One of 29 equal fins that, with a flat end fin below, form the front stack of a processor heatsink about 48 mm high.

- Datum: socket centre; air flows along +y, 16 l/s at 35 °C
- Heat: 135 W for the stack, about 4.5 W a fin, from five upright 6 mm heat pipes at (±8.4, −47.5), (0, −32) and (±16.8, −32)
- Room: 37.2 mm either side of the centreline from y = −14 to −41. From there to y = −58 only 19.5 mm, because the nuts, with their retainers and wire loops, go down beside it, and so does the nuts' key
- Air must not escape through the stack's sides
- The stack must hold together and keep its gaps before it is joined to the pipes
- The joint to the pipes has to be made after stacking
- 1,450,000 a year

At this number the fin has to come from a progressive die, so everything is cut and folded from one 0.35 mm sheet of 1050 aluminium. The T shape fills the room: 74 mm wide, with a 35 mm tongue between the nuts.

The side edges fold down by one pitch, 1.65 mm. They rest on the next fin, set a 1.3 mm gap and close the sides. Each lock still leaves about 1.9 mm² open, a seventh of the side in all. The fan stands behind this stack and sucks, so the pressure inside is lower than outside and no air escapes there; some comes in instead, and misses the part of the fins that lies ahead of the lock. Three locks on each wide side have hooks whose barbs catch 0.3 mm under the next fin's lug; two on each side of the tongue only nest. The wide sides' folds leave the die 20° open and are closed once the fins are nested, because the 0.9 mm lug cannot pass the 0.3 mm between two barbs. The model shows them closed.

The folds need a tight bend to keep the gap, because they stand on the next fin's rounded edge. With an outside bend radius of 0.7 mm, twice the sheet, that edge lies 0.09 mm too low under them, so the gaps can close to 1.2 mm and the loose stack can sink by 2.6 mm. The outside radius is therefore 0.4 mm, which leaves less than 0.01 mm a fin and under 0.1 mm in the stack. Inside the bend 0.05 mm remains, which 1050 sheet this thin takes even half-hard.

Each pipe gets a 6.1 mm hole with a collar 0.85 mm high, for more solder length than the bare sheet gives. Beside it a keyhole lets paste be injected down the finished stack. Between bore and keyhole stand 0.45 mm, the collar's 0.175 mm wall and a 0.275 mm web, which keep whole metal round the collar. Nickel plating makes the aluminium solderable.

The model, in CadQuery:

```python
"""Front fin. Its top lies on z = 0. Front and rear fin are mirror images."""

import cadquery as cq

LENGTH = 113
TONGUE_W = 35
PIPE_D = 6
PIPE_PITCH = 8.4
LONG_Y = 47.5
SHORT_Y = 32
LONG_X, SHORT_X = (-PIPE_PITCH, PIPE_PITCH), (-2 * PIPE_PITCH, 0, 2 * PIPE_PITCH)
FIN_T = 0.35
FIN_PITCH = 1.65
FIN_W, FIN_IN, FIN_STEP, FIN_CORNER = 74, 15.7, 40.3, 1
FOLD_R = 0.4  # outside radius of the folded edges; tight, because the folds of the fin above stand on them
WIDE_LOCKS, NARROW_LOCKS = (19.6, 28.2, 36.8), (45, 53.5)
LOCK_W, LOCK_DEEP, LOCK_PLAY, LUG_W, HOOK_GAP = 2.7, 1, 0.1, 0.9, 0.3
WINDOW_H, WINDOW_NECK, HOOK_L, HOOK_CORNER = 0.95, 1.4, 2.5, 0.3  # heights are taken down from the fin's top
COLLAR_D, COLLAR_H = PIPE_D + 0.1, 0.85
PASTE_W, PASTE_L, PASTE_WEB = 2, 4.7, 0.45  # keyhole for the solder paste; the collar and a thin web run across its neck
PIPE_HOLES = [(x, -LONG_Y, 0) for x in LONG_X] + [(x, -SHORT_Y, 90) for x in SHORT_X]  # place, and the keyhole's direction
FIN_SIDES = ((TONGUE_W / 2, LENGTH / 2, FIN_STEP + FIN_CORNER, NARROW_LOCKS, False), (FIN_W / 2, FIN_STEP, FIN_IN, WIDE_LOCKS, True))  # x, from, to, locks, catching


def fin_outline():
    """The right half of a fin's plate as far as its bends, with a notch and a lug at each lock."""
    half = [(0, -LENGTH / 2)]
    for x, start, stop, locks, catching in FIN_SIDES:
        edge, tip = x - FOLD_R, x if catching else x - FIN_T
        notch = [(edge, LOCK_W / 2), (x - LOCK_DEEP, LOCK_W / 2), (x - LOCK_DEEP, LUG_W / 2), (tip, LUG_W / 2)]
        notch = [(a, -b) for a, b in notch] + notch[::-1]
        half += [(edge, -start), *[(a, b - y) for y in locks[::-1] for a, b in notch], (edge, -stop)]
        if stop > FIN_STEP:
            half.append((edge + FIN_CORNER, -FIN_STEP))
    return half + [(0, -FIN_IN)]


def fold_outlines(start, stop, locks):
    """The folds of one side below their bend, as depth under the fin's top and y. Each runs from lock to lock, and ends there in a hook."""
    window, slot, back, barb = LOCK_W / 2, LUG_W / 2 + LOCK_PLAY, LOCK_W / 2 - LOCK_PLAY, FIN_PITCH + FIN_T
    hook = [(FOLD_R, window), (WINDOW_H, window), (WINDOW_NECK, slot), (barb, slot), (barb, HOOK_GAP / 2), (HOOK_L, HOOK_GAP / 2),
            (HOOK_L, back - HOOK_CORNER), (HOOK_L - HOOK_CORNER, back), (FIN_PITCH, back)]

    def end(y, way):
        return [(deep, way * off - y) for deep, off in (hook if y in locks else [(FOLD_R, 0), (FIN_PITCH, 0)])]

    places = [start, *locks[::-1], stop]
    return [end(a, 1) + end(b, -1)[::-1] for a, b in zip(places, places[1:])]


fin = cq.Workplane("XY").polyline(fin_outline()).close().extrude(-FIN_T)

for x, start, stop, locks, _ in FIN_SIDES:
    for outline in fold_outlines(start, stop, locks):
        y0, y1 = outline[0][1], outline[-1][1]
        bend = (
            cq.Workplane("YZ", origin=(x - FOLD_R, 0, 0))
            .polyline([(y0, -FIN_T), (y1, -FIN_T), (y1, 0), (y0, 0)])
            .close()
            .revolve(90, (0, -FOLD_R), (1, -FOLD_R))
        )
        fold = (
            cq.Workplane(cq.Plane(origin=(x, 0, 0), xDir=(0, 0, -1), normal=(1, 0, 0)))
            .polyline(outline)
            .close()
            .extrude(-FIN_T)
        )
        fin = fin.union(bend).union(fold)

fin = fin.mirror("YZ", union=True)

pipes = cq.Workplane("XY").pushPoints([(x, y) for x, y, _ in PIPE_HOLES])
collars = pipes.circle((COLLAR_D + FIN_T) / 2).extrude(-(FIN_T + COLLAR_H), combine=False)
bores = pipes.circle(COLLAR_D / 2).extrude(-FIN_PITCH, combine=False)
fin = fin.union(collars).cut(bores)

keyhole = (
    cq.Workplane("XY")
    .center(PASTE_L / 2, 0)
    .slot2D(PASTE_L + PASTE_W, PASTE_W)
    .extrude(-FIN_T)
    .cut(cq.Workplane("XY").circle(COLLAR_D / 2 + PASTE_WEB).extrude(-FIN_T))
)
for x, y, angle in PIPE_HOLES:
    fin = fin.cut(keyhole.rotate((0, 0, 0), (0, 0, 1), angle).translate((x, y, 0)))

result = fin
```
